Each drive wheel of an indoor robot sits on a rocking arm. This part is the arm's pivot; 400 are needed a year.

Datum: the arm's inboard face, outboard positive.
- The arm is 10 mm thick with a 16 mm H7 bore. It must be clamped to this part and turn with it.
- Inboard is a fixed block with two flanged plain bushes of 16 mm bore, 62 mm over their flanges. This part turns in them by 4 degrees each way.
- The arm must stand 3 mm clear of the nearer flange, and end play must stay below 0.5 mm.
- Load: 600 N across the pivot, at worst applied 39 mm inboard of the datum, so up to 23 N m of bending at the arm.
- The arm is assembled on a bench, and one person must be able to tighten the joint with spanners.

A spanner has to hold this pin while its nut is tightened, so I start from 24 mm hexagon bar and leave 3 mm of it as a collar. The collar also sets the arm's distance from the bush. Everything else is turned in C45 and blackened.

The running diameter is 15.96 mm, to turn freely in the bushes. At 23 N m it sees just under 60 MPa.

Outboard, the 16 mm shank stops 0.5 mm short of the arm's outer face. The M12 nut and its washer therefore clamp the arm against the collar, not the shoulder. A 3 mm relief lets the thread run out under the washer.

Inboard, a 12 mm groove takes a retaining clip. From collar to clip is 62.3 mm, which leaves about 0.3 mm of end play over the bushes.

The part in FreeCAD (millimetres):

```python
"""Pivot pin."""

import math

import FreeCAD as App
import Part
from FreeCAD import Vector

LEAD_IN = 0.5
ARM_T = 10
PIN_D, PIN_PLAY, COLLAR_FLATS, COLLAR_T, PIN_THREAD, PIN_THREAD_L = 16, 0.04, 24, 3, 12, 19
BLOCK_L = 60
BUSH_FLANGE = 1
CLIP_GROOVE = 12
CLIP_T = 1.3
CLIP_PLAY = 0.05
CLIP_AT = -COLLAR_T - BLOCK_L - 2 * BUSH_FLANGE - 0.3
PIN_END, PIN_SHOULDER, PIN_TIP, PIN_RELIEF = CLIP_AT - CLIP_T - 3.4, ARM_T - 0.5, ARM_T + PIN_THREAD_L, (9.4, 3)

run = (PIN_D - PIN_PLAY) / 2
clip_low = CLIP_AT - CLIP_T - CLIP_PLAY
relief_top = PIN_SHOULDER + PIN_RELIEF[1]
profile = [
    (0, PIN_END), (run - LEAD_IN, PIN_END), (run, PIN_END + LEAD_IN),
    (run, clip_low), (CLIP_GROOVE / 2, clip_low), (CLIP_GROOVE / 2, CLIP_AT), (run, CLIP_AT),
    (run, PIN_SHOULDER - LEAD_IN), (run - LEAD_IN, PIN_SHOULDER),
    (PIN_RELIEF[0] / 2, PIN_SHOULDER), (PIN_RELIEF[0] / 2, relief_top), (PIN_THREAD / 2, relief_top),  # thread relief
    (PIN_THREAD / 2, PIN_TIP - 1), (PIN_THREAD / 2 - 1, PIN_TIP), (0, PIN_TIP),
]
points = [Vector(x, 0, z) for x, z in profile]
pin = Part.Face(Part.makePolygon(points + points[:1])).revolve(Vector(0, 0, 0), Vector(0, 0, 1), 360)

# collar, for the spanner
corner = COLLAR_FLATS / 2 / math.cos(math.radians(30))
points = [Vector(corner * math.cos(math.radians(60 * i)), corner * math.sin(math.radians(60 * i)), 0) for i in range(6)]
collar = Part.Face(Part.makePolygon(points + points[:1])).extrude(Vector(0, 0, -COLLAR_T))

result = pin.fuse(collar).removeSplitter()
Part.show(result)
```
